Two of these housings sit left and right of an inspection robot's head, one around a zoom camera, the other around a lamp, so 200 are needed a year. From the point where the tilt axis crosses the inner wall, the optical axis lies 54 mm outward and 5 mm up; the contents are a camera of 50 × 60 × 97 mm with a shelf reaching 152 mm back from the front end, or a lamp disc of 98 mm diameter. A hub inside the inner wall has a 33 mm pilot and four M4 threads on a 44 mm circle, at 45° to the upright, closed plates are screwed on both ends, and a sheet sun hood stands on spacers over top and outer side, each with two M3 screws on its middle line, 50 mm before and behind the tilt axis; rain and sun reach it, and it carries 30 N.

Both housings need the same closed section over their whole length, and an extrusion gives it without a seam that rain could enter. A die for 6063 costs little beside a mould, and one section serves left and right.

Inside, the 98 mm lamp disc sets the width: 108 mm outside with 3 mm walls leaves 102 mm. The height falls from 120 mm at the head to 104 mm outside, with 24 mm outer corners, so the pod looks lighter and water runs off.

Each corner has a solid screw port in the section. Tapped M3, 9 mm deep at both ends, the ports hold the end plates without brackets. The tube is 180 mm long, which leaves 28 mm behind the shelf for leads.

Machining is then short: a 33 mm hole and four clearance holes for the hub, and four M3 threads for the hood, cut straight into the 3 mm wall.

CAD program (FreeCAD, mm):

```python
"""Pod tube. The origin lies on the outer face of the inner wall, at mid-length and 5 above the tilt axis; x runs outward, y up, z along the tube."""

import FreeCAD as App
import Part
from FreeCAD import Vector
import math

PITCH = {2: 0.4, 3: 0.5, 4: 0.7, 5: 0.8, 6: 1.0, 8: 1.25}
CLEAR = {2: 2.4, 3: 3.4, 4: 4.5, 5: 5.5, 6: 6.6, 8: 9}
POD_UP = 5
POD_W = 108
POD_H = (120, 104)
POD_R = (5, 24)
POD_L = 180
POD_WALL = 3
PORTS, PORT_D = ((6.5, 53), (96.5, 42)), 9
HOOD_SCREW_Z = 50
POD_HUB_PILOT = 33
POD_HUB_PCD = 44
X, Z = Vector(1, 0, 0), Vector(0, 0, 1)


def polar(radius, degrees):
    return radius * math.cos(math.radians(degrees)), radius * math.sin(math.radians(degrees))


def circle_of(radius, count, first=0):
    return [polar(radius, first + 360 * k / count) for k in range(count)]


def tapped(size, depth, at, way):
    """A blind metric thread, with its deeper core hole."""
    return [
        Part.makeCylinder(size / 2, depth, at, way),
        Part.makeCylinder((size - PITCH[size]) / 2, depth + 3 * PITCH[size], at, way),
    ]


POD_PORTS = [(x, s * y) for x, y in PORTS for s in (-1, 1)]
POD_HUB_HOLES = circle_of(POD_HUB_PCD / 2, 4, 45)
POD_TOP_WAY = Vector((POD_H[0] - POD_H[1]) / 2, POD_W, 0).normalize()
HOOD_SEATS = [(Vector(*at, s * HOOD_SCREW_Z), way) for at, way in (((POD_W / 2, sum(POD_H) / 4), POD_TOP_WAY), ((POD_W, 0), X)) for s in (-1, 1)]


def pod_outline(inset=0):
    corners = [
        Vector(0, -POD_H[0] / 2, 0),
        Vector(POD_W, -POD_H[1] / 2, 0),
        Vector(POD_W, POD_H[1] / 2, 0),
        Vector(0, POD_H[0] / 2, 0),
    ]
    # outward normal of the side that follows each corner
    normals = [(b - a).cross(Z).normalize() for a, b in zip(corners, corners[1:] + corners[:1])]
    arcs = []
    for p, radius, m, n in zip(corners, (*POD_R, *POD_R[::-1]), normals[-1:] + normals[:-1], normals):
        centre = p - (m + n) * (radius / (1 + m.dot(n)))
        arcs.append([centre + way * (radius - inset) for way in (m, (m + n).normalize(), n)])
    edges = []
    for arc, following in zip(arcs, arcs[1:] + arcs[:1]):
        edges.append(Part.Arc(*arc).toShape())
        edges.append(Part.LineSegment(arc[2], following[0]).toShape())
    return Part.Face(Part.Wire(edges))


def pod_room(length):
    """The hollow of the tube, with a screw port left standing in each corner."""
    room = pod_outline(POD_WALL).extrude(Z * length).translated(Z * (-length / 2))
    ports = []
    for x, y in POD_PORTS:
        at = Vector(x, y, -length / 2 - 1)
        port = Part.makeCylinder(PORT_D / 2 + 0.8, length + 2, at, Z)
        # keep the seam of the cylinder inside the wall
        ports.append(port.rotated(at, Z, 180) if x < POD_W / 2 else port)
    room = room.cut(ports)
    edges = [
        e for e in room.Edges
        if abs(e.CenterOfMass.z) < 1
        and min(math.hypot(e.CenterOfMass.x - x, e.CenterOfMass.y - y) for x, y in POD_PORTS) < PORT_D / 2 + 0.81
    ]
    return room.makeFillet(1.5, edges)


tube = pod_outline().extrude(Z * POD_L).translated(Z * (-POD_L / 2))
tube = tube.cut(pod_room(POD_L + 2))

holes = []
for x, y in POD_PORTS:
    for s in (-1, 1):
        holes += tapped(3, 9, Vector(x, y, s * POD_L / 2), Z * -s)

holes.append(Part.makeCylinder(POD_HUB_PILOT / 2, 2 * POD_WALL, Vector(0, -POD_UP, 0), X))
for y, z in POD_HUB_HOLES:
    holes.append(Part.makeCylinder(CLEAR[4] / 2, 2 * POD_WALL, Vector(0, y - POD_UP, z), X))

for at, way in HOOD_SEATS:
    holes.append(Part.makeCylinder(3 / 2, 2 * POD_WALL, at, way * -1))

result = tube.cut(holes).removeSplitter()
Part.show(result)
```
